A hoist's slack chain needs a container hanging beside the load. Positions are (x, z) in mm from its hanging rod; the load line is at x = -136.5.
- Contents: 6.1 m of 7.1 x 21 chain, 6.8 kg, dropping in at x = -70.
- Rod: 8 mm, with clips 75 apart. A steel fork 58 wide holds it from inside the container's mouth.
- The frame above is flat at z = 20 as far as x = -50, then rises at 16 degrees.
- The raised load hook turns beside it and sweeps a radius of 62 about the load line at z = -143. Its holder sweeps 38.5 at z = -49.
- Chain drops in link by link and must run out again without snagging.
- Oil, dust, splashes. 3,000 a year.

A deep, closed shape with a narrower mouth, no loose parts and oil on it suits blow-moulded HDPE with a 3 mm wall. Stacked in rows 19 mm apart, the chain makes about six layers, 114 mm high. The body is 204 mm across and reaches 218 mm below the rod, which leaves room for a loose heap.

The wall beside the load leans away as it goes down. It clears the holder by about 5 mm and the turning hook by 1 mm or less; a touch would just push the hanging bucket aside.

Corners have a 28 mm radius and the heel 60 mm, so the plastic stretches evenly and no link catches.

The neck is 74 mm wide outside, which fits between the rod's clips, and 68 mm inside, round the fork. Its rim is trimmed to follow the frame, 2.5 mm below the flat part. Two 8.5 mm holes, drilled in line, take the rod.

The part in CadQuery (millimetres):

```python
"""Bucket."""

import cadquery as cq

BUCKET_SIDE = [(32, -116), (79, -338), (221, -338), (221, -150), (104, -116)]
BUCKET_END = [(0, -120), (102, -151), (102, -338), (-102, -338), (-102, -151)]
BUCKET_R = 28
BUCKET_HEEL = 60
BUCKET_T = 3
NECK_SIDE = [(36.5, -102.5), (36.5, -134), (48, -186), (155.5, -186), (155.5, -87), (88, -102.5)]
NECK_W, NECK_R = 74, 6
ROD_AT = (136.5, -120)
ROD_HOLE = 8.5


def rounded(core, radius):
    """The core grown by radius all round."""
    return core.solids().shell(radius).union(core)


def bucket_form(inset=0, top=-70):
    """The bucket's outside or inside, with the neck carried up to top."""
    neck_side = [(NECK_SIDE[0][0], top + inset), *NECK_SIDE[1:4], (NECK_SIDE[4][0], top + inset)]
    neck = rounded(
        cq.Workplane("XZ")
        .polyline(neck_side)
        .close()
        .offset2D(-NECK_R)
        .extrude(NECK_W / 2 - NECK_R, both=True),
        NECK_R - inset,
    )
    end = (
        cq.Workplane("YZ")
        .polyline(BUCKET_END[::-1])
        .close()
        .offset2D(-BUCKET_R)
        .extrude(BUCKET_SIDE[2][0])
    )
    body = rounded(
        cq.Workplane("XZ")
        .polyline(BUCKET_SIDE)
        .close()
        .offset2D(-BUCKET_R)
        .extrude(BUCKET_END[1][0], both=True)
        .faces("<Z")
        .edges("<X")
        .fillet(BUCKET_HEEL - BUCKET_R)
        .intersect(end),
        BUCKET_R - inset,
    )

    def in_joint(edge):
        # the joint's edges lie on both the neck and the body
        middle = cq.Vertex.makeVertex(*edge.positionAt(0.5).toTuple())
        return all(part.val().distance(middle) < 0.01 for part in (neck, body))

    form = body.union(neck).edges().filter(in_joint).fillet(2 + inset)
    return form.translate((-ROD_AT[0], 0, -ROD_AT[1]))


left, *_, right, knee = NECK_SIDE
beyond = (2 * right[0] - knee[0], 2 * right[1] - knee[1])
above_neck = (
    cq.Workplane("XZ", origin=(-ROD_AT[0], 0, -ROD_AT[1]))
    .polyline([(0, left[1]), knee, beyond, (beyond[0], 0), (0, 0)])
    .close()
    .extrude(NECK_W, both=True)
)
rod_hole = cq.Workplane("XZ").circle(ROD_HOLE / 2).extrude(NECK_W, both=True)

result = bucket_form().cut(bucket_form(BUCKET_T)).cut(above_neck).cut(rod_hole)
```
